- Datum: the lower face of the last bearing on a vertical gripper axle.
- The part clamps that bearing's inner ring, 4 mm bore and 5.4 mm outside, and everything above it on the axle.
- The axle is 4 mm across and projects 3.5 mm below the datum. Its end has an M2.5 thread 4 mm deep.
- A fixed bracket steadies this end of the axle in a 5.5 mm bore, from 1.2 to 6 mm below the datum. The bracket slides on afterwards and must not fix the height.
- Clamping force: about 500 N, from a screw tightened to 0.25 N m.
- The outer ring and its shields turn and must stay free. The shields lie 0.2 mm back from the bearing's face.
- Ten a year.

This small cup does two jobs: its mouth presses on the inner ring, and its outside is the journal for the bracket. Both must run true to the axle, so mouth, bore and outside are turned in one chucking from stainless 303. The seat for the screw's head is faced afterwards.

The bore is reamed to 4 mm for a depth of 4 mm. The axle enters by only 3.5 mm, so the screw always pulls the mouth against the ring and never bottoms on the axle. The outside is 0.01 mm under 5.5 mm and slides in the bracket. At the mouth it overhangs the inner ring by 0.045 mm all round, and clears the shields by the 0.2 mm that they lie back.

The wall at the mouth is about 0.75 mm. Under 500 N it carries 500 / 11.1 = 45 MPa, far below what the steel bears. With a length of 6.5 mm, 2 mm of solid end remains under the screw's head, which sits 0.5 mm clear of the bracket.

The part in CadQuery (millimetres):

```python
"""Shaft cap. Its mouth, at z = 0, bears on the lowest inner ring; its floor stays clear of the shaft's end.
Drawn upside down: z runs down the axle from the datum"""

import cadquery as cq

M2 = 2
M25 = 2.5
M26 = 2.6
CLEAR = {M2: 2.2, M25: 2.7, M26: 2.8}  # ISO 273, fine
EDGE = 0.3
SLIP, REAM = 0.01, 0.2  # what a g6 shaft is under its H7 bore, and a drill under its reamer
SHAFT_D = 4
SHAFT_HEAD = 5.5
SHAFT_CAP_END, SHAFT_CAP_REAM, SHAFT_CAP_DRILL = 17.5, 4, 4.5
BEARING_TOP = 11
SHAFT_CAP_L = SHAFT_CAP_END - BEARING_TOP

cap = (
    cq.Workplane("XY")
    .circle((SHAFT_HEAD - SLIP) / 2)
    .extrude(SHAFT_CAP_L)
    .faces(">Z")
    .edges()
    .chamfer(EDGE)
    .faces("<Z")
    .workplane()
    .cboreHole(CLEAR[M25], SHAFT_D, SHAFT_CAP_REAM)
    .faces("<Z")
    .workplane()
    .hole(SHAFT_D - REAM, SHAFT_CAP_DRILL)
)

result = cap
```
